- Last gear and output shaft of a servo: at stall 2.08 N m, 104 N sideways. 30,000 a year.
- Datum: underside of the lower bearing, z 0, on the output's axis; mm.
- Ball bearings 6 x 10 x 2.5 at z 0 and z 13.4; both must slip on by hand.
- Driving pinion 11.25 away: 11 teeth, module 0.5, 20°, shifted outward by 0.35 modules, z 6.95 to 11.25. Ratio 34 to 11.
- On the pinion's axis turn two more wheels: Ø15.4 at z 3.9 to 4.8, and Ø14.5 at z 11.25 to 13.15.
- A sensor shaft, Ø3.0, comes up the middle; its split end, 2.06 over flats, at z 5.8 to 8.8, must follow without play.
- A Ø2 stop pin on radius 6.1.
- A shaft seal, an O-ring 6 x 1, rubs on the shaft between the upper bearing and the spline, at z 16.05 to 17.2.
- Horn: 25-tooth spline, Ø5.9, z 17.4 to 21.9, with an M3 screw. No hob here cuts that spline.

Wheel, spline, sensor slot and the stop pin's hole have to keep their angles to each other, and the spline can't be hobbed. Metal injection moulding forms all four in one tool. Case-hardening steel suits the teeth, which stay as sintered.

The wheel is 17.65 across and 4.6 thick, so it covers most of the pinion. Below it, a hollow hub of 6.6 passes the lower neighbouring wheel with 0.2 to spare; above, a collar of 7.0 clears the other by 0.5 and carries the upper bearing. Both bearing seats are ground to 5.994, which lets the rings slip on.

The hub's bore of 3.8 clears the sensor shaft. The slot above it is 2.0 wide, so the 2.06 split end springs in and has no play.

The M3 hole has 5.5 of thread. Under the spline's roots the hollow shaft twists at 2,080 × 2.65 / 69.5 = 79 MPa at stall, and the side load adds only about 18 MPa in bending.

The part in build123d (millimetres):

```python
"""Output gear.

z = 0 is the wheel's underside, 6.2 above the brief's datum. OUTPUT_TOP and the constants that end in _Z
are heights over the servo's underside, from which the brief's datum lies at 19.4.
"""

from collections import namedtuple
from math import acos, cos, pi, radians, sin, tan
from build123d import *

EDGE_R = 0.3
LEAD_IN = 0.3
BREAK = 0.15
CLOSE_PLAY = 0.05
Teeth = namedtuple("Teeth", "module count shift addendum", defaults=[1.0])
PRESSURE_ANGLE, BACKLASH = 20, 0.02  # off a hobbed gear's teeth; this wheel takes OUTPUT_BACKLASH instead
OUTPUT_BACKLASH = 0.04  # off the output wheel, whose teeth stay as sintered
OUTPUT_WHEEL = Teeth(0.5, 34, -0.35)


def tip_d(teeth):
    return teeth.module * (teeth.count + 2 * (teeth.addendum + teeth.shift))


Bearing = namedtuple("Bearing", "bore outer width")
BEARING = Bearing(6, 10, 2.5)  # MR106, static rating 218 N
SHAFT_SEAT = BEARING.bore - 0.006  # g5: the inner rings slip on by hand, so no force of assembly passes the balls
OUTPUT_Z, OUTPUT_WHEEL_T, UPPER_BEARING_Z, SPLINE_Z, OUTPUT_TOP = 25.6, 4.6, 32.8, 36.8, 41.3
LOWER_BEARING_Z, HUB_D, HUB_BORE = 19.4, 6.6, 3.8  # a hollow hub passes the lower neighbouring wheel, down to the lower bearing
SPLINE_TEETH, SPLINE_D, SPLINE_ROOT_D, SPLINE_LAND = 25, 5.9, 5.3, 0.12  # standard 25T servo spline
COLLAR_D, SPLINE_NOSE_D, SPLINE_NOSE_H = 7.0, 4.6, 0.9
HORN_THREAD, HORN_THREAD_L, HORN_CORE_D, HORN_HOLE_L, HORN_SINK_D = 3.0, 5.5, 2.5, 7.0, 3.5  # M3 horn screw
SLOT_L, SLOT_W, SLOT_DEPTH = 3.1, 2.0, 5.0  # takes the sensor's flats
STOP_R = 6.1
STOP_PIN_D = 2.0
TRACK_Z = LOWER_BEARING_Z + BEARING.width
UP = (Align.CENTER, Align.CENTER, Align.MIN)


def level(z, x=0.0, y=0.0):
    return Plane(origin=(x, y, z), x_dir=(1, 0, 0), z_dir=(0, 0, 1))


def polar(radius, angle):
    return radius * cos(angle), radius * sin(angle)


def half_section(points):
    """The face that is revolved about z, from (radius, height) corners."""
    with BuildSketch(Plane.XZ) as section:
        with BuildLine():
            Polyline(*points, close=True)
        make_face()
    return section.sketch


def tooth_gaps(teeth, backlash=BACKLASH):
    """The gaps between the teeth: involute flanks and round roots, with a tooth on +x."""
    module, count, shift, _ = teeth
    alpha, pitch_r = radians(PRESSURE_ANGLE), module * count / 2
    base_r, root_r = pitch_r * cos(alpha), pitch_r + module * (shift - 1.25)
    thickness = module * (pi / 2 + 2 * shift * tan(alpha)) - backlash

    def half_gap(radius):
        roll = acos(min(base_r / radius, 1))
        return pi / count - thickness / (2 * pitch_r) - (tan(alpha) - alpha) + (tan(roll) - roll)

    radii = [root_r + module * rise for rise in (0.25, 0.7, 1.2, 1.8, 2.3)]
    left, right = ([polar(r, side * half_gap(r)) for r in radii] for side in (1, -1))
    with BuildSketch() as gap:
        with BuildLine():
            Spline(*left)
            Spline(*right)
            ThreePointArc(left[0], (root_r, 0), right[0])
            Polyline(left[-1], (radii[-1] + module, 0), right[-1])
        make_face()
    with BuildSketch() as gaps:
        with PolarLocations(0, count, start_angle=180 / count):
            add(gap.sketch)
    return gaps.sketch


def output_profile(stock=0.0):
    """The output gear's section from the hub's bore to the spline's end; the wheel's underside is at 0, and stock lies on both bearing seats."""
    tip, collar, hub, seat, spline = tip_d(OUTPUT_WHEEL) / 2, COLLAR_D / 2, HUB_D / 2, SHAFT_SEAT / 2 + stock, SPLINE_D / 2
    foot, lower, upper, start, top = (z - OUTPUT_Z for z in (LOWER_BEARING_Z, TRACK_Z, UPPER_BEARING_Z, SPLINE_Z, OUTPUT_TOP))
    return [(0, 0), (HUB_BORE / 2, 0), (HUB_BORE / 2 + CLOSE_PLAY, foot + LEAD_IN), (HUB_BORE / 2 + LEAD_IN, foot), (SHAFT_SEAT / 2 - LEAD_IN, foot),
            (seat, foot + LEAD_IN + stock), (seat, lower), (hub, lower), (hub + CLOSE_PLAY, -EDGE_R), (hub + EDGE_R, 0),
            (tip - BREAK, 0), (tip, BREAK), (tip, OUTPUT_WHEEL_T - BREAK), (tip - BREAK, OUTPUT_WHEEL_T),
            (collar + EDGE_R, OUTPUT_WHEEL_T), (collar, OUTPUT_WHEEL_T + EDGE_R), (collar, upper), (seat, upper),
            (seat, start - LEAD_IN), (spline, start), (spline, top - SPLINE_NOSE_H), (SPLINE_NOSE_D / 2, top), (0, top)]


def spline_corners():
    """The spline's section: straight flanks between narrow lands."""
    pitch, crest, root = 2 * pi / SPLINE_TEETH, SPLINE_LAND / SPLINE_D, SPLINE_LAND / SPLINE_ROOT_D
    tooth = [(SPLINE_D, -crest), (SPLINE_D, crest), (SPLINE_ROOT_D, pitch / 2 - root), (SPLINE_ROOT_D, pitch / 2 + root)]
    return [polar(d / 2, k * pitch + angle) for k in range(SPLINE_TEETH) for d, angle in tooth]


def output_blank(stock=0.0):
    """The output gear without the hole for the horn screw."""
    with BuildPart() as gear:
        revolve(half_section(output_profile(stock)), Axis.Z)
        extrude(tooth_gaps(OUTPUT_WHEEL, OUTPUT_BACKLASH), OUTPUT_WHEEL_T, mode=Mode.SUBTRACT)
        with BuildSketch(level(OUTPUT_TOP - OUTPUT_Z)):
            Circle(COLLAR_D / 2)
            Polygon(*spline_corners(), align=None, mode=Mode.SUBTRACT)
        extrude(amount=SPLINE_Z - OUTPUT_TOP, mode=Mode.SUBTRACT)
        Box(SLOT_L, SLOT_W, SLOT_DEPTH, align=UP, mode=Mode.SUBTRACT)
        with Locations((STOP_R, 0, OUTPUT_WHEEL_T)):
            CounterSinkHole(STOP_PIN_D / 2, STOP_PIN_D / 2 + BREAK, OUTPUT_WHEEL_T, 90)
    return gear.part


with BuildPart() as gear:
    add(output_blank())
    with Locations((0, 0, OUTPUT_TOP - OUTPUT_Z)):
        CounterSinkHole(HORN_THREAD / 2, HORN_SINK_D / 2, HORN_THREAD_L, 90)
        Hole(HORN_CORE_D / 2, HORN_HOLE_L)

result = gear.part
```
